Each end of a pool robot's handle holds a sealed air chamber. This piece closes the chamber and is its visible outer face.

Datum: x from the handle's centre line, z from the ground, "out" along the handle. The chamber's shell is of ASA and ends at out 198, where the two are joined for good and airtight. Its outline has corners at (±16, 418), (±70, 469), (±21, 492) and (±12, 481), with radii 8, 11, 5 and 8 mm. The shell's wall is 2.2 mm, and two inner webs stand at x ±38, ending 2.8 mm short of the joint.

An arm cover surrounds the face with 0.3 mm to spare, save at the top, where it is open between x ±54. Its back is at out 204.5 and its front at 219.5; the face should stand a little proud of it. The cover should also keep the cap's lower end from moving outward.

The chamber sees 0.03 MPa from outside at 3 m depth, and sun all summer. Make 80,000 a year.

An airtight, permanent joint between two mouldings suggests welding, so the cap is ASA, which also bears the sun. A tongue 2.5 mm deep and about 1.25 mm thick enters the shell just inside its wall. It lines the halves up and keeps melt from running into the chamber.

The joint is welded by ultrasound. On a flat rim nothing would melt first, and the weld might leak. So a pointed ridge, 0.5 mm high and 0.6 mm wide at its root, runs all round the rim, 1.1 mm inside the outline and thus over the middle of the shell's wall. It melts into the joint. The tongue has 0.11 to 0.14 mm of play on each side. Set 0.1 mm further out, it would have less than 0.05 mm, and two mouldings 123 mm wide use up 0.06 mm a side if their shrinkage differs by only 0.1%.

The face is 2.5 mm thick and crowned to a radius of 520 mm, reaching out 222.5, 3 mm beyond the arm cover. Its edge is rounded by 1.8 mm. The crown helps it against pressure from outside.

Two webs stand at x ±38 in line with the shell's, and divide the wide face into shorter spans. They are about 0.9 mm thick at their free edge, and draft brings them to 1.44 mm at the face, or 58% of its thickness. Webs of 1.4 mm at the free edge would reach 1.94 mm, or 78%, and sink lines would show outside.

At the lower end a tab, 20 mm wide, sits between out 201.5 and 204.3, just behind the arm cover. Once the cover is on, the cap cannot move outward there. The tab is hidden, so the mould's gate can go there. That leaves the face clean: a gate on the face would need a dimple there, about 0.7 mm deep, to sink its stub.

The part in FreeCAD (millimetres):

```python
"""Float cap. Here x is the brief's x, y is its height z, and z is its "out"."""

import math
import FreeCAD as App
import Part
from FreeCAD import Vector

WALL = 2.5
DRAFT = 0.6  # degrees, on every face along a pull
ARM_SEAM = 204.5
FLOAT = [(16, 418, 8), (70, 469, 11), (21, 492, 5), (12, 481, 8)]
FLOAT_JOINT = 198
FLOAT_END = 222.5
FLOAT_CROWN = 520
FLOAT_WEB_X, FLOAT_TONGUE = 38, 2.5  # the sealed floats trim the robot to weigh 0.5 kg under water; two webs prop their walls against its pressure


def outline(points, grow=0.0, z=0.0):
    """A wire through corners (x, y) or (x, y, radius), grown all round, at height z."""
    spots = [Vector(p[0], p[1], z) for p in points]
    hand = math.copysign(1, sum(a.x * b.y - a.y * b.x for a, b in zip(spots, spots[1:] + spots[:1])))
    turns = []
    for k, spot in enumerate(spots):
        a, b = (spot - spots[k - 1]).normalize(), (spots[(k + 1) % len(spots)] - spot).normalize()
        spot = spot + Vector(a.y + b.y, -a.x - b.x, 0) * (hand * grow / (1 + a.dot(b)))
        angle = math.atan2(a.cross(b).z, a.dot(b))
        radius = max(points[k][2] + grow * hand * math.copysign(1, angle), 0.3) if len(points[k]) > 2 else 0
        leg, sag = radius * math.tan(abs(angle) / 2), radius * (1 / math.cos(angle / 2) - 1)
        turns.append([spot - a * leg, spot + (b - a).normalize() * sag, spot + b * leg] if radius else [spot])
    edges = []
    for this, following in zip(turns, turns[1:] + turns[:1]):
        if len(this) > 1:
            edges.append(Part.Arc(*this).toShape())
        edges.append(Part.LineSegment(this[-1], following[0]).toShape())
    return Part.Wire(edges)


def both(half):
    """The corners of a symmetric outline from those of its right half."""
    return half + [(-p[0], *p[1:]) for p in half[::-1] if p[0]]


def rect(x0, x1, y0, y1):
    return [(x0, y0), (x1, y0), (x1, y1), (x0, y1)]


def centred(width, height, x=0, y=0):
    return rect(x - width / 2, x + width / 2, y - height / 2, y + height / 2)


def ruled(wires):
    """A ruled loft through wires, whose flat sides are true planes."""
    faces = []
    for face in Part.makeLoft(wires, True, True).Faces:
        if not isinstance(face.Surface, Part.Plane) and face.Surface.isPlanar():
            corners = [v.Point for v in face.OuterWire.OrderedVertexes]
            face = Part.Face(Part.makePolygon(corners + corners[:1]))
        faces.append(face)
    solid = Part.Solid(Part.Shell(faces))
    if solid.Volume < 0:
        solid.reverse()
    return solid


def drafted(points, start, end, grow=0.0, draft=DRAFT):
    """A drafted extrusion: full size at start, and shrinking toward end."""
    loss = abs(end - start) * math.tan(math.radians(draft))
    return ruled([outline(points, grow, start), outline(points, grow - loss, end)])


def float_webs(start, end):
    """Thin at their free edge, since draft thickens them to 1.44 at the face."""
    return [drafted(centred(0.9, 100, x=x, y=455), start, end, draft=-DRAFT) for x in (-FLOAT_WEB_X, FLOAT_WEB_X)]


def crowned_end(face):
    """All that lies inside the float's crowned end."""
    centre = Vector(0, 460, face - FLOAT_CROWN)
    crown = Part.makeCylinder(FLOAT_CROWN, 200, centre - Vector(100, 0, 0), Vector(1, 0, 0))
    crown.rotate(centre, Vector(1, 0, 0), 180)  # keeps the seam off the crown
    return crown


cap = drafted(both(FLOAT), FLOAT_JOINT, FLOAT_END + 1)
cap = cap.common(crowned_end(FLOAT_END))
top = max(cap.Faces, key=lambda f: f.CenterOfMass.z)
cap = cap.makeFillet(1.8, top.Edges)
cap = cap.fuse(drafted(centred(20, 3.4, y=FLOAT[0][1] - 1.2), ARM_SEAM - 3, ARM_SEAM - 0.2)).removeSplitter()  # lies behind the arm cover
cap = cap.fuse(drafted(both(FLOAT), FLOAT_JOINT + 0.1, FLOAT_JOINT - FLOAT_TONGUE, -2.35, 0)).removeSplitter()  # the weld's tongue, with at least 0.1 of play in the shell

hollow = drafted(both(FLOAT), FLOAT_JOINT - 3, FLOAT_END, -3.6).common(crowned_end(FLOAT_END - WALL))
for web in float_webs(FLOAT_JOINT - 4, FLOAT_END):
    hollow = hollow.cut(web)
cap = cap.cut(hollow)

# The inside corners: round the ceilings, and where the webs meet the walls
ceilings = [f for f in cap.Faces if isinstance(f.Surface, Part.Cylinder)
            and abs(f.Surface.Radius - FLOAT_CROWN) < 0.01 and f.CenterOfMass.z < FLOAT_END - WALL]
corners = [e for f in ceilings for e in f.Edges]
corners += [e for e in cap.Edges if ARM_SEAM < e.CenterOfMass.z < 210
            and abs(abs(e.CenterOfMass.x) - FLOAT_WEB_X) < 1]
cap = cap.makeFillet(1, corners)

ridge = drafted(both(FLOAT), FLOAT_JOINT, FLOAT_JOINT - 0.5, -0.8, 27)
ridge = ridge.cut(drafted(both(FLOAT), FLOAT_JOINT, FLOAT_JOINT - 0.5, -1.4, -27))
cap = cap.fuse(ridge).removeSplitter()  # the weld's ridge, which melts first

result = cap
Part.show(result)
```
